Two columns form one side of a portal that carries a robot arm. They are 200 × 200 mm steel tubes with 8 mm walls, 1,210 mm between centres and about 2 m tall, welded to a common foot. Please design the member that joins them at mid-height, centred 975 mm above the floor. Its job is to stop the pair swaying when the arm brakes: about 500 N fore and aft at the top of each side frame. The frame is never taken apart. It is painted and stands indoors in oil mist. Quantity: 120 a year.

Stiffness decides here, not strength: 500 N at the top makes at most some 500 N m at the joint, which is under 2 N/mm² in a tube of the columns' size. So I use the columns' own section, 200 × 200 × 8 mm in S235. Its side walls then land over the columns' side walls and pass the load straight on, where a narrower tube would push on the middle of an 8 mm face. It also means one tube size to stock.

The length is the clear gap, 1,210 − 200 = 1,010 mm, sawn square at both ends and welded all round. Along the two side walls the columns' 14 mm corners leave a groove, 1.4 mm wide at the inside of the wall and 14 mm at the outside, and the weld has to fill it. That closes the tube, so a 6 mm vent is drilled through one wall, 60 mm from an end. Without it, hot air would blow out through the last of the weld.

The part in build123d (millimetres):

```python
"""Tie, drawn standing on one sawn end at z = 0. In the frame it lies level, with the vented +Y wall facing down."""

from collections import namedtuple
from math import acos, atan2, cos, degrees, dist, pi, radians, sin, tan
from build123d import *

def polar(r, angle, about=(0, 0)):
    return (about[0] + r * cos(radians(angle)), about[1] + r * sin(radians(angle)))


PAIR = 1210
TUBE = 200
TUBE_WALL = 8
TUBE_R = 14
TIE_LENGTH = PAIR - TUBE
ACROSS = {"X": (0, 1, 2), "Y": (1, 0, 2), "Z": (2, 0, 1)}


def spot(side, level, point=(0, 0)):
    place = dict(zip(ACROSS[side[-1]], (level, *point)))
    return Vector(place[0], place[1], place[2])


def sign(side):
    return -1 if side[0] == "-" else 1


def on(side, level, point=(0, 0), turn=0):
    """The place whose z points to that side."""
    return Plane(spot(side, level, point), spot(side, 0, (1, 0)), spot(side, sign(side))).location * Rot(0, 0, turn)


def corners(*points):
    """The outline of a polygon (u, v, corner radius)."""
    circles = []
    for a, b, c in zip(points[-1:] + points[:-1], points, points[1:] + points[:1]):
        before, after = atan2(b[1] - a[1], b[0] - a[0]), atan2(c[1] - b[1], c[0] - b[0])
        bend = (after - before + pi) % (2 * pi) - pi
        r = b[2] if bend > 0 else -b[2]
        circles.append((*polar(r / cos(bend / 2), degrees(before + bend / 2) + 90, b), r))
    return circles


def outline(circles, side="Z", level=0):
    if len(circles) == 1:
        return Wire.make_circle(circles[0][2], Plane(on(side[-1], level, circles[0][:2])))
    normals = [degrees(atan2(b[1] - a[1], b[0] - a[0]) - acos((a[2] - b[2]) / dist(a[:2], b[:2]))) for a, b in zip(circles, circles[1:] + circles[:1])]
    edges = []
    for k, (a, b) in enumerate(zip(circles, circles[1:] + circles[:1])):
        sweep = (normals[k] - normals[k - 1]) % (360 if a[2] > 0 else -360)
        arc = [spot(side, level, polar(a[2], normals[k - 1] + sweep * f, a)) for f in (0, 0.5, 1)]
        if a[2]:
            edges.append(Edge.make_three_point_arc(*arc))
        edges.append(Edge.make_line(arc[2], spot(side, level, polar(b[2], normals[k], b))))
    return Wire(edges)


def sketch(circles, side="Z", level=0):
    return Face(outline(circles, side, level))


def prism(side, circles, start, end):
    return Solid.extrude(sketch(circles, side, start), spot(side, end - start))


def section(points):
    return Face(Wire.make_polygon([(r, 0, z) for r, z in points]))


def spun(points, at=Location()):
    """A body of revolution from (r, z), or from (r, z, corner radius)."""
    face = sketch(corners(*points), "Y") if len(points[0]) == 3 else section(points)
    return Solid.revolve(face, 360, Axis.Z).moved(at)


Cut = namedtuple("Cut", "kind name side level at d depth more", defaults=(0, 0, 0))


def drilled(name, side, level, points, d, depth):
    return [Cut("drill", name, side, level, points, d, depth)]


def lead_in(cut):
    return 1 if cut.d > 60 else 0.5


def pilot(cut):
    """Diameter and depth of the drill that makes a hole, or goes before its tap or reamer."""
    return {"drill": (cut.d, cut.depth), "ream": (cut.d - 0.2, cut.depth + 1), "tap": (round(cut.d - cut.more + 0.01, 1), cut.depth + 3 * cut.more)}[cut.kind]


def drill_point(d):
    return d / 2 / tan(radians(70))


def removed(cut):
    """The bodies that a feature takes away."""
    out = sign(cut.side)
    if cut.kind == "face":
        return [prism(cut.side, cut.at, cut.level, cut.level + out * cut.depth)]
    if cut.kind == "pocket":
        return [prism(cut.side, cut.at, cut.level, cut.level - out * cut.depth)]
    r = cut.d / 2
    if cut.kind in ("bore", "seat"):
        mouth = [(r, -lead_in(cut)), (r + lead_in(cut), 0)] if cut.kind == "seat" else [(r, 0)]
        points = [(0, -cut.depth), (r, -cut.depth), *mouth]
    else:
        d, deep = pilot(cut)
        points = [(0, -deep - drill_point(d)), (d / 2, -deep)] + ([] if cut.kind == "drill" else [(d / 2, -cut.depth), (r, -cut.depth)]) + [(r, 0)]
    tool = spun(points + [(0, 0)])
    return [tool.moved(on(cut.side, cut.level, point)) for point in cut.at]


def machine(cuts):
    """Takes the features off the piece that is being built."""
    for faces in (True, False):
        if bodies := [body for cut in cuts if (cut.kind == "face") == faces for body in removed(cut)]:
            add(bodies, mode=Mode.SUBTRACT, clean=False)


VENT = drilled("vent", "+Y", TUBE / 2, [(50, 60)], 6, TUBE_WALL + 2)
length = TIE_LENGTH
cuts = VENT

with BuildPart() as tube:
    with BuildSketch() as walls:
        RectangleRounded(TUBE, TUBE, TUBE_R)
        RectangleRounded(TUBE - 2 * TUBE_WALL, TUBE - 2 * TUBE_WALL, TUBE_R - TUBE_WALL, mode=Mode.SUBTRACT)
    extrude(walls.sketch, length)
    machine(cuts)

result = tube.part
```
